- Turns the chuck of a robot drill and passes its thrust to the rear one of two bearings.
- Datum: front face of the motor bulkhead, z forward.
- Gearmotor shaft: 14 mm with a 5 mm key, ends at z 26.
- Two bearings, 25 mm bore, 12 mm wide, at z 29 to 41 and 69 to 81. They are pressed on before the set enters its housing, one from each end.
- Seal for a 24 mm shaft at z 85 to 92; gritty dust outside.
- Chuck: M18 thread, rear face at z 93, hollow 28 mm deep. An M6 × 20 screw through its 5 mm floor keeps it on in reverse.
- An 8 mm bar from the side at z 55 must hold the spindle while the chuck is turned.
- 750 rpm, 12 N m peak, 150 N of thrust, bits up to 2 kg.
- Ten a year.

Grit at the seal would soon wear a soft shaft, so the spindle is 42CrMo4 with a hardened track, ground together with the bearing seats.

A 30 mm barrel between the bearings gives each a shoulder. The ends are 24 mm, so each bearing passes loosely and is pressed only along its own 12 mm seat. The thrust goes from the barrel into the rear bearing.

The tail has a 14 mm socket for the motor's shaft. A 5 mm slot, open at the end, takes the key and needs only a plain milling cut. The wall round the socket is 5 mm.

An 8.2 mm cross hole for the bar goes through the barrel, where the spindle is solid and thickest.

In front comes the M18 thread, 18 mm long, with a 14 mm relief behind it so the chuck screws up to its face. That neck is the thinnest section, yet 12 N m gives only 22 MPa of shear. The end has an M6 thread 13 mm deep for the retaining screw.

The part in build123d (millimetres):

```python
"""Drill spindle."""

import math
from collections import namedtuple
from build123d import *

GRIP = 0.01
BALL_R = (12.5, 18.5)
CHUCK_START = 93
GEARMOTOR_SHAFT_R = 7
GEARMOTOR_KEY = 5
SPINDLE_BALL_R, SPINDLE_BALL, SPINDLE_BALLS, SPINDLE_THREAD = (12.5, 23.5), 12, (29, 69), 18  # bearings 6005-2RS
SPINDLE_END_R = 12
SPINDLE_BARREL_R = 15
LOCK_Z, LOCK_D = 55, 8.2  # a bar put in from under the nose holds the spindle while the chuck is turned
PITCH = {3: 0.5, 4: 0.7, 5: 0.8, 6: 1, 8: 1.25, 10: 1, 18: 2.5}  # M10 is a fine thread
POINT = 0.3  # a drill's point, in diameters
Holes = namedtuple("Holes", "name spots d depth kind blind head sink", defaults=("clear", False, None, 0))


def round_about(r, z, angles):
    """Spots that look outward from a cylinder."""
    return [Rot(0, 0, a) * Pos(r, 0, z) * Rot(0, 90, 0) for a in angles]


def chamfered(profile):
    """The corners of a profile; a third number chamfers that corner."""
    corners = []
    for before, here, after in zip(profile[-1:] + profile, profile, profile[1:] + profile):
        if len(here) == 2:
            corners.append(tuple(here))
            continue
        for other in (before, after):
            share = here[2] / math.dist(here[:2], other[:2])
            corners.append(tuple(h + (o - h) * share for h, o in zip(here[:2], other)))
    return corners


def half_section(profile):
    """The sketch of a turned profile of (radius, z)."""
    with BuildSketch(Plane.XZ) as sketch:
        with BuildLine():
            Polyline(*chamfered(profile), close=True)
        make_face()
    return sketch.sketch


def pilot_of(holes):
    """Diameter and depth of the drill that goes first."""
    if holes.kind == "tap":
        return round(holes.d - PITCH[holes.d] + 0.01, 1), holes.depth + 3 * PITCH[holes.d]
    return (round(holes.d - 0.2, 1), holes.depth + 1) if holes.kind == "ream" else (holes.d, holes.depth)


def drill(*sets, above=0.2):
    """Cuts sets of holes in the piece that is being built."""
    for holes in sets:
        r, (pilot, deep) = holes.d / 2, pilot_of(holes)
        mouth = [(holes.head[0] / 2, above), (holes.head[0] / 2, -holes.head[1]), (r, -holes.head[1])] if holes.head else [(r, above)]
        if holes.sink:
            mouth = [(r + holes.sink + above, above), (r, -holes.sink)]
        end = [(0, -holes.depth)]
        if holes.blind:
            end = [(pilot / 2, -holes.depth), (pilot / 2, -deep)] * (deep > holes.depth) + [(0, -deep - POINT * pilot)]
        tool = Solid.revolve(half_section([(0, above), *mouth, (r, -holes.depth), *end]).face(), 360, Axis.Z)
        with Locations(*holes.spots):
            add(tool, mode=Mode.SUBTRACT)


JOURNAL_R = BALL_R[0] + GRIP / 2
SPINDLE_TAIL, KEY_SLOT_END, SOCKET_END = 3, 26, 28
THREAD_Z = (CHUCK_START + 6, CHUCK_START + 24)
REAR_SEAT, FRONT_SEAT = ((z, z + SPINDLE_BALL) for z in SPINDLE_BALLS)
DRILL_SPINDLE = [(GEARMOTOR_SHAFT_R, SPINDLE_TAIL, 0.5), (SPINDLE_END_R, SPINDLE_TAIL, 1), (SPINDLE_END_R, REAR_SEAT[0] - 1.5), (JOURNAL_R, REAR_SEAT[0]), (JOURNAL_R, REAR_SEAT[1]),
                 (SPINDLE_BARREL_R, REAR_SEAT[1], 0.3), (SPINDLE_BARREL_R, FRONT_SEAT[0], 0.3), (JOURNAL_R, FRONT_SEAT[0]), (JOURNAL_R, FRONT_SEAT[1]),
                 (SPINDLE_END_R, FRONT_SEAT[1] + 1.5), (SPINDLE_END_R, CHUCK_START - 1.5), (SPINDLE_END_R - 0.5, CHUCK_START), (7, CHUCK_START), (7, THREAD_Z[0]),
                 (SPINDLE_THREAD / 2, THREAD_Z[0]), (SPINDLE_THREAD / 2, THREAD_Z[1], 1.6), (0, THREAD_Z[1]), (0, SOCKET_END + 4.6), (6, SOCKET_END + 1), (6, SOCKET_END), (GEARMOTOR_SHAFT_R, SOCKET_END)]
SPINDLE_LOCK = Holes("SPINDLE LOCK", round_about(SPINDLE_BARREL_R, LOCK_Z, [180]), LOCK_D, 2 * SPINDLE_BARREL_R + 0.2)
CHUCK_SCREW = Holes("CHUCK SCREW", [Pos(0, 0, THREAD_Z[1])], 6, 13, "tap", True)

with BuildPart() as spindle:
    revolve(half_section(DRILL_SPINDLE), Axis.Z)
    with BuildSketch(Plane.YZ):
        SlotOverall(2 * KEY_SLOT_END, GEARMOTOR_KEY, rotation=90)
    extrude(amount=SPINDLE_BALL_R[0] + 1, mode=Mode.SUBTRACT)
    drill(SPINDLE_LOCK, CHUCK_SCREW)

result = spindle.part
```
